Seed hoppers get filled in the rain, so this one needs a lid that seals and opens with one hand. Measure from the hinge axis on the centre line: x forward, z up, lid shut.

The hopper's collar runs from x 16 to 263 and y ±119, with corners cut by 20 mm; its top edge is at z 11.1. A foam gasket, 6 mm thick and 8.8 mm wide, is glued into the lid and works at 4.4 mm. The hinge pins are 4 mm, held in posts that leave y 48.4 to 71.6 free on each side. The lid swings 130° until it leans on ribs behind. Posts and ribs stand on a deck at z -8.5.

In front, a catch 19.4 mm wide turns on a 3 mm pin at x 278, z 14, with a spring washer on each side that works at 0.67 mm. The pin stays fixed in the lid. The keeper that the catch hooks under sits in two posts, at y 11 to 15 on each side, which reach up to z 3.

Years of sun; light loads. 20,000 a year.

ASA stands up to sunlight, and injection moulding suits a shallow tray at 20,000 a year.

The wall is 2.5 mm. With the gasket at 4.4 mm its back lies at z 15.5, so the top comes to z 18. A 14 mm skirt then hangs about 7 mm below the collar's edge, outside it, and rain drips off clear of the seal.

The gasket pushes all round, but only the hinges and one catch hold the lid, so it has to be stiff lengthwise. A panel sunk by 2 mm stiffens the top, and under it three ribs, 5 mm deep, run from back to front.

Each hinge has three narrow knuckles instead of one thick block, which would sink as it cools. Two ears hold the catch between them. The hinge holes, 4.2 mm, and the catch's 2.9 mm press-fit hole lie across the mould's pull. They are drilled afterwards, which saves slides in the tool.

The part in build123d (millimetres):

```python
"""Lid. The hinge axis, from which the brief measures, lies here at x -66, z 678."""

import math
from collections import defaultdict, namedtuple
from build123d import *

BOTH = (1, -1)
HOPPER_WALL = 2.5
COLLAR_X0 = -50
COLLAR_X1 = 197
COLLAR_HALF = 119
LID_X = -66
LID_Z = 678
LID_TOP = 696
LID_SKIRT = 14
LID_PANEL = 2
HINGE_Y = 60
KNUCKLES = (-9, 0, 9)
HASP_X = 212
HASP_Z = 692
COVE = 1.1
TAP_DRILL = {3: 2.5, 4: 3.3, 5: 4.2, 6: 5, 8: 6.8}
CUT, KEEP = Mode.SUBTRACT, Mode.INTERSECT
ACROSS = Plane((0, 0, 0), (1, 0, 0), (0, -1, 0))  # sketches in x and z; heights run toward -y


def sin(angle):
    return math.sin(math.radians(angle))


def tan(angle):
    return math.tan(math.radians(angle))


def facing(point, normal):
    return Location(Plane(point, z_dir=normal))


def rect(x0, x1, y0, y1):
    (x0, x1), (y0, y1) = sorted((x0, x1)), sorted((y0, y1))
    return [(x0, y0), (x1, y0), (x1, y1), (x0, y1)]


def octagon(x0, x1, half, cut0, cut1=None, crown=0):
    """A rectangle with its corners cut at 45 degrees; crown points both ends, for draft across."""
    cut1 = cut1 or cut0
    tip = [(x1 + (half - cut1) * tan(crown), 0)] if crown else []
    heel = [(x0 - (half - cut0) * tan(crown), 0)] if crown else []
    side = [(x1, half - cut1), (x1 - cut1, half), (x0 + cut0, half), (x0, half - cut0)]
    return tip + side + heel + [(x, -y) for x, y in reversed(side)]


def outline(points, radius=0, inset=0):
    """A polygon with rounded corners (a third number is that corner's own radius), drawn inset inside its points."""
    corners = [Vector(p[0], p[1]) for p in points]
    sense = math.copysign(1, sum(a.cross(b).Z for a, b in zip(corners, corners[1:] + corners[:1])))
    arcs = []
    for k, corner in enumerate(corners):
        before, after = (corner - corners[k - 1]).normalized(), (corners[(k + 1) % len(corners)] - corner).normalized()
        turn = sense * math.atan2(before.cross(after).Z, before.dot(after))
        inward = Vector(0, 0, sense).cross(before + after).normalized()
        corner += inward * inset / math.cos(turn / 2)
        r = points[k][2] if len(points[k]) > 2 else radius
        r = max(r - inset * math.copysign(1, turn), 0.3) if r else 0
        run, rise = r * abs(math.tan(turn / 2)), math.copysign(r / math.cos(turn / 2) - r, turn)
        arcs.append((corner - before * run, corner + inward * rise, corner + after * run))
    edges = []
    for arc, following in zip(arcs, arcs[1:] + arcs[:1]):
        if (arc[0] - arc[2]).length > 1e-6:
            edges.append(Edge.make_three_point_arc(*arc))
        edges.append(Edge.make_line(arc[2], following[0]))
    return Face(Wire(edges))


def stack(sections, plane=Plane.XY, mode=Mode.ADD):
    """A ruled loft through (height, sketch) pairs."""
    loft([plane.offset(z) * sketch for z, sketch in sections], ruled=True, mode=mode)


def prism(points, radius, z0, z1, draft=0, plane=Plane.XY, mode=Mode.ADD, inset=0):
    """An outline extruded from z0 to z1, narrowing by the draft angle."""
    if draft:
        stack([(z0, outline(points, radius, inset)), (z1, outline(points, radius, inset + abs(z1 - z0) * tan(draft)))], plane, mode)
    else:
        extrude(plane.offset(z0) * outline(points, radius, inset), z1 - z0, dir=plane.z_dir, mode=mode)


def parted(points, radius, half, draft, plane=Plane.XY, mode=Mode.ADD):
    """An outline extruded to both sides of its parting plane, with draft."""
    stack([(z, outline(points, radius, abs(z) * tan(draft))) for z in (-half, 0, half)], plane, mode)


def coves(piece, radius=COVE, where=lambda middle: True):
    """Rounds a moulding's sharp inside corners, all or those whose middles are picked."""
    sides = defaultdict(list)
    for face in piece.faces():
        for edge in face.edges():
            sides[edge].append((face.normal_at(edge @ 0.5), edge % 0.5))
    hollow = [edge for edge, pair in sides.items() if pair[0][0].cross(pair[-1][0]).dot(pair[0][1]) < -sin(5)]
    fillet([edge for edge in hollow if where(edge @ 0.5)], radius)


Bore = namedtuple("Bore", "place d depth thread reamed flat chamfer", defaults=(0, False, False, 0))  # z of place points out of the work


def drill(bores):
    holes = []
    for bore in bores:
        r = TAP_DRILL[bore.d] / 2 if bore.thread else bore.d / 2
        thread = [(bore.d / 2, -bore.thread), (r, -bore.thread)] if bore.thread else []
        point = 0 if bore.flat else r * tan(31)
        mouth = [(bore.d / 2 + bore.chamfer + 1, 1), (bore.d / 2, -bore.chamfer)] if bore.chamfer else [(bore.d / 2, 1)]
        holes.append(bore.place * Solid.revolve(ACROSS * outline([(0, 1), *mouth, *thread, (r, -bore.depth), (0, -bore.depth - point)]), 360, Axis.Z))
    add(holes, mode=CUT)


COLLAR = octagon(COLLAR_X0, COLLAR_X1, COLLAR_HALF, 20)
LID_EDGE = 4


def lid_moulding():
    """Drawn shut."""
    low, under = LID_TOP - LID_SKIRT, LID_TOP - HOPPER_WALL
    with BuildPart() as lid:
        prism(COLLAR, 12, low, LID_TOP, 2, inset=-6)
        fillet(lid.edges().group_by(Axis.Z)[-1], LID_EDGE)
        prism(COLLAR, 12, low, under, 2, mode=CUT, inset=HOPPER_WALL - 6)
        prism(COLLAR, 22, under, under - LID_PANEL, 40, inset=8)
        prism(COLLAR, 22, LID_TOP, LID_TOP - LID_PANEL, 40, mode=CUT, inset=9)  # a sunken panel inside a raised border
        for y in (-60, 0, 60):
            prism(rect(COLLAR_X0 + 20, COLLAR_X1 - 20, y - 0.75, y + 0.75), 0, under, under - 7, 1)
        coves(lid)
        for s in BOTH:
            knuckle = [(LID_X - 5, low), (LID_X - 4, low + 5, 2), (COLLAR_X0 - 4.5, low + 7), (COLLAR_X0 - 4.5, low), (LID_X + 5.5, low), (LID_X + 4.5, LID_Z - 4.5, 3), (LID_X - 4.5, LID_Z - 4.5, 3)]
            for y in (s * HINGE_Y + step for step in KNUCKLES):
                with BuildPart():
                    prism(knuckle, 0, -y - 3, 3 - y, 0, ACROSS)
                    parted(rect(-100, 0, y - 2.3, y + 2.3), 0, 12, 1, Plane.XY.offset(low), KEEP)
            prism(rect(COLLAR_X1 + 4, HASP_X + 5, s * 10.2, s * 14.5), 0, low, LID_TOP - 0.5, 1)
    return lid.part


def lid_bores():
    return [Bore(facing((LID_X, s * (HINGE_Y + KNUCKLES[-1] + 2.3), LID_Z), (0, s, 0)), 4.2, 24) for s in BOTH] + [Bore(facing((HASP_X, 14.5, HASP_Z), (0, 1, 0)), 2.9, 31)]


blank = lid_moulding()
bores = lid_bores()

with BuildPart() as piece:
    add(blank)
    drill(bores)

result = piece.part
```
